- Folding grip on the jaw of a transmitter's phone holder. Shut, it closes the recess over the jaw; raised by 90°, it is what fingers pull to draw the holder out against 5.8 N.
- Datum: the middle of its hinge pin, in mm; x along the pin, +y away from the transmitter, z up.
- Pin: 1.5 in diameter, 24 long, knurled to 1.7 at one end.
- Jaw: a tongue 6.2 wide in the middle carries the pin. Behind it a head, 28 wide, has its face at y = 2.3 and its top at z = 2.3.
- Two O-rings on the pin, 1 thick, one at each side of the tongue, should give enough friction to keep any angle.
- Recess in the case: 28.4 wide, end wall at y = −11.4, floor at z = −4.2.
- A phone's top may come up to z = −2.7.
- 30,000 a year.

Fingers need width, and the recess gives it, so the flap is 28 mm wide and ends at y = −10.7, 0.7 mm from the recess's wall. It is an ABS moulding, 1.5 mm thick near its free edge and thicker toward the hinge. A small lip under that edge gives a fingertip something to catch.

A cut 7.8 mm wide straddles the tongue and leaves 0.8 mm at each side. The 1 mm O-rings are squeezed there by a fifth, and their friction holds the flap where it is set. The eyes are 1.46 mm, a press fit on the pin, so pin and flap turn together in the tongue.

The hinge needs no separate stops. The knuckle is round above and has a heel with a chamfered corner below. Shut, the heel bears on the jaw's head. Raised, the flap's back rests against the same head, so a pull goes straight into the jaw. The chamfer lets the flap turn over the thickest phone: a square corner would be 3.32 mm from the pin's middle, so on its way it would dip to z = −3.3, 0.6 mm below that phone's top. A chamfer of 1.3 mm along the whole heel cuts its reach to 2.57 mm, which clears the phone by 0.13 mm, and leaves 1.05 mm of the heel's face to bear on the head. A side core from each end forms the eyes.

The model, in CadQuery:

```python
"""Clip flap. Its origin is the middle of its pin. Raised, it is the grip by which the holder is pulled out; its heel stops it when shut."""

import math

import cadquery as cq

CLIP_W = 28
CLIP_NEAR = 15.3
CLIP_TOP = 17.5
CLIP_PIN_Y = 26.5
CLIP_PIN_Z = 15.2
CLIP_PIN_D = 1.5
CLIP_TONGUE_W = 6.2
CLIP_FLAP_LOW = 14.4
CLIP_FLAP_LIP = 1.2
CLIP_GAP = 0.8
CLIP_WALL = 1.4
CLIP_HEEL_CHAMFER = 1.3  # lets the heel turn over the thickest phone

knuckle, near, low = CLIP_TOP - CLIP_PIN_Z + 0.05, CLIP_NEAR + 0.5 - CLIP_PIN_Y, CLIP_FLAP_LOW - CLIP_PIN_Z

# the top is an arc that runs level into the knuckle
drop = knuckle - (low + 1.5)
top_radius = (near**2 + drop**2) / (2 * drop)
half_angle = math.asin(-near / top_radius) / 2
top_middle = (-top_radius * math.sin(half_angle), knuckle - top_radius * (1 - math.cos(half_angle)))

flap = (
    cq.Workplane("YZ")
    .moveTo(knuckle - CLIP_HEEL_CHAMFER, -knuckle)  # heel
    .lineTo(0, -knuckle)
    .tangentArcPoint((-math.sqrt(knuckle**2 - low**2), low), relative=False)
    .lineTo(near + CLIP_WALL, low)
    .lineTo(near + CLIP_WALL, low - CLIP_FLAP_LIP)
    .lineTo(near, low - CLIP_FLAP_LIP)
    .lineTo(near, low + 1.5)
    .threePointArc(top_middle, (0, knuckle))
    .tangentArcPoint((knuckle, 0), relative=False)
    .lineTo(knuckle, CLIP_HEEL_CHAMFER - knuckle)
    .close()
    .extrude(CLIP_W / 2, both=True)
)
outline = (
    cq.Workplane("XY")
    .box(CLIP_W, CLIP_W, 4 * knuckle)
    .edges("|Z")
    .fillet(2.5)
    .translate((0, near + CLIP_W / 2, 0))
)
tongue_gap = cq.Workplane("XY").box(CLIP_TONGUE_W + 2 * CLIP_GAP, 6.6, CLIP_W)
pin_hole = cq.Workplane("YZ").circle(CLIP_PIN_D / 2 - 0.02).extrude(CLIP_W / 2, both=True)

result = flap.intersect(outline).cut(tongue_gap).cut(pin_hole)
```
